An angle sensor on a small round board reads a magnet that turns with the wheel. This part holds the board on the fixed axle's end. Heights are from that end, outward.

- Axle end: a 5 mm hole on the axis, 2.3 mm deep; M2 threads 5 mm either side of the axis; a 2 mm pin, 5.5 mm off the axis at right angles to them, standing out 1.2 mm.
- Board: 15 mm across, 1 mm thick, with a chip 1.2 mm high and holes over the M2 threads.
- The magnet's face is at 5.0; the chip needs a gap of 0.8 mm.
- A 2.1 mm lead is soldered to the board's back, 5.3 mm off the axis opposite the pin. From there it runs along the axle in an open groove 3 mm wide.
- A bearing of 17 mm bore slides over everything at assembly.
- The part must not disturb the magnet's field.
- 10,000 a year.

The chip has to sit on the axis, so centring comes first. A pilot of 4.96 mm enters the axle, and the board lies in a recess of 15.1 mm. Together they allow an offset of about 0.07 mm. Recess, rim and pilot are turned in one chucking, so they share one axis.

The disc is 2 mm thick: with 1 mm of board and 1.2 mm of chip, the gap to the magnet comes to 0.8 mm. At 16.8 mm across it passes through the bearing, and its rim round the board is still 0.85 mm thick.

The pin fixes the angle, and the two M2 screws clamp board and disc together. The lead's notch is 4.4 mm wide and open at the edge, so the board can be fitted with its lead already soldered on.

Aluminium 6061-T6 is not magnetic. It is anodised, because the board's back lies against it.

The model, in CadQuery:

```python
"""Encoder disc. z = 0 is the board's seat, 2 mm outward from the axle's end; z points toward the axle."""

import cadquery as cq

INNER_BEARING = (17, 35, 10, 22.8, 4.76)  # 6003-2RS C3, floats on the axle
DISC_D = INNER_BEARING[0] - 0.2  # the 6003 passes over the whole encoder
DISC_T = 2
DISC_RIM_H = 2
PILOT = (5, 2)  # diameter, length
SENSOR_BOARD = (15, 1)  # diameter, thickness
SENSOR_SEAT_D = SENSOR_BOARD[0] + 0.1
DOWEL = (2, 6, 0.4)  # ISO 8752 spring pin: diameter, length, wall
DOWEL_X = 5.5
LEAD_X = -5.3  # the encoder lead's way
LEAD_NOTCH_W = 4.4
SENSOR_SCREW_Y = 5
SENSOR_HOLE_D = 2.2


rim, seat, pilot, tip = DISC_D / 2, SENSOR_SEAT_D / 2, PILOT[0] / 2 - 0.02, DISC_T + PILOT[1]
disc = (  # centres the encoder board on the axle's end
    cq.Workplane("XZ")
    .polyline([
        (0, 0),
        (seat, 0),
        (seat, 0.3 - DISC_RIM_H),
        (seat + 0.3, -DISC_RIM_H),
        (rim - 0.3, -DISC_RIM_H),
        (rim, 0.3 - DISC_RIM_H),
        (rim, DISC_T),
        (pilot, DISC_T),
        (pilot, tip),
        (0, tip),
    ])
    .close()
    .revolve(360, (0, 0, 0), (0, 1, 0))
)
openings = (
    cq.Workplane("XY")
    .workplane(offset=-DISC_RIM_H)
    .pushPoints([(0, -SENSOR_SCREW_Y), (0, SENSOR_SCREW_Y)])
    .circle(SENSOR_HOLE_D / 2)
    .pushPoints([(DOWEL_X, 0)])
    .circle(DOWEL[0] / 2 + 0.05)
    .pushPoints([(LEAD_X - rim / 2, 0)])  # open, so that the board comes with its lead soldered on
    .slot2D(rim + LEAD_NOTCH_W, LEAD_NOTCH_W)
    .extrude(DISC_RIM_H + DISC_T)
)

result = disc.cut(openings)
```
